- Carries the electronics of a camera gimbal beside its upright column.
- Datum: roll axis at (0, 0), x right, y up, seen from the front.
- Clamped flat between a metal bracket behind and the column's two clamps in front. M3 screws pass at (0, 108), (±16.5, 108), (±11.5, 44) and (±11.5, 80).
- Boxes on the front, as width x height at centre: controller 10 x 80 at (-56, 95), M2.5 threads at (-56, 79) and (-56, 111); transmitter 10 x 58 at (-30, 58), threads at (-30, 55) and (-30, 81); filter 14 x 20 at (-43, 62), taped.
- Battery 28 x 78 at (47, 86) and receiver 7 x 68 at (64.5, 90), with a lid to x = 71. One 10 mm strap at y = 90 holds both; the battery must come off quickly, while the receiver stays on, as it is also taped to the tray.
- All boxes together: about 0.28 kg.
- 20 a year.

The boxes weigh little, and the bracket behind carries the column's bending, so the tray can be thin: 2 mm phenolic laminate, routed in one set-up. It also insulates.

The middle covers both column clamps, so they sit on one even thickness. From there a wing reaches out on each side, to x = -61 and x = 71. The wings follow the boxes only as far as needed. The controller stands 5 mm past the top edge and the transmitter 19 mm past the lower one, as their screws lie well inside.

Seven 3.4 mm holes pass the clamp screws and four 2.9 mm holes the box screws. The battery's strap goes through one 14 x 4 mm slot just inboard of the battery and round the tray's outer edge, which lies flush with the receiver's lid. One pull frees the battery. Outline corners are rounded to 2 mm.

The model, in CadQuery:

```python
"""Gimbal tray."""

import math
import cadquery as cq

CLAMP_SCREW = 16.5  # from the tube's axis
DECK_T = 2
M25_CLEAR = 2.9
M3_CLEAR = 3.4


def turn(point, angle):
    c, s = math.cos(math.radians(angle)), math.sin(math.radians(angle))
    return (point[0] * c - point[1] * s, point[0] * s + point[1] * c)


ROLL_CLAMP = 108
SLEEVE_FOOT = 38
SLEEVE_L = 48
SLEEVE_SCREWS = [(x, SLEEVE_FOOT + z) for x in (-11.5, 11.5) for z in (6, SLEEVE_L - 6)]  # from behind
GIMBAL_TRAY = [(-21, SLEEVE_FOOT), (-21, 48), (-49, 48), (-54, 60), (-61, 60), (-61, 130), (-21, 130), (-21, 118), (21, 118), (21, 124), (71, 124), (71, 62), (56, 48), (21, 48), (21, SLEEVE_FOOT)]
BOXES = {"controller": ((10, 80, 32), -56, 95), "video": ((10, 58, 32), -30, 58), "filter": ((14, 20, 24), -43, 62), "radio": ((11, 15, 14), -40.5, 43.5),
         "battery": ((28, 78, 32), 47, 86), "receiver": ((7, 68, 32), 64.5, 90)}  # size, x, height over the roll axis
BOX_SCREWS = {"controller": [(0, -16), (0, 16)], "video": [(0, -3), (0, 23)]}
LID_T = 3
BOX_STRAP, BOX_STRAP_W = 90, 10
STRAPPED = (BOXES["battery"][1] - BOXES["battery"][0][0] / 2, BOXES["receiver"][1] + BOXES["receiver"][0][0] / 2 + LID_T)  # x of the bundle's two sides


def clamp_screws(radius, angle=0):
    """The two screws of a clamp at this distance along a tube."""
    return [turn((radius, side * CLAMP_SCREW), angle) for side in (-1, 1)]


ROLL_SCREWS = clamp_screws(ROLL_CLAMP, 90) + [(0, ROLL_CLAMP)]
BOX_HOLES = [(BOXES[box][1] + x, BOXES[box][2] + y) for box, screws in BOX_SCREWS.items() for x, y in screws]

plate = (
    cq.Workplane("XY")
    .polyline(GIMBAL_TRAY)
    .close()
    .extrude(DECK_T)
    .edges("|Z")
    .fillet(2)
    .faces(">Z")
    .workplane(origin=(0, 0, DECK_T))
    .pushPoints([(STRAPPED[0] - 2, BOX_STRAP)])
    .slot2D(BOX_STRAP_W + 4, 4, 90)
    .cutThruAll()
    .pushPoints(ROLL_SCREWS + SLEEVE_SCREWS)
    .hole(M3_CLEAR)
    .pushPoints(BOX_HOLES)
    .hole(M25_CLEAR)
)

result = plate
```
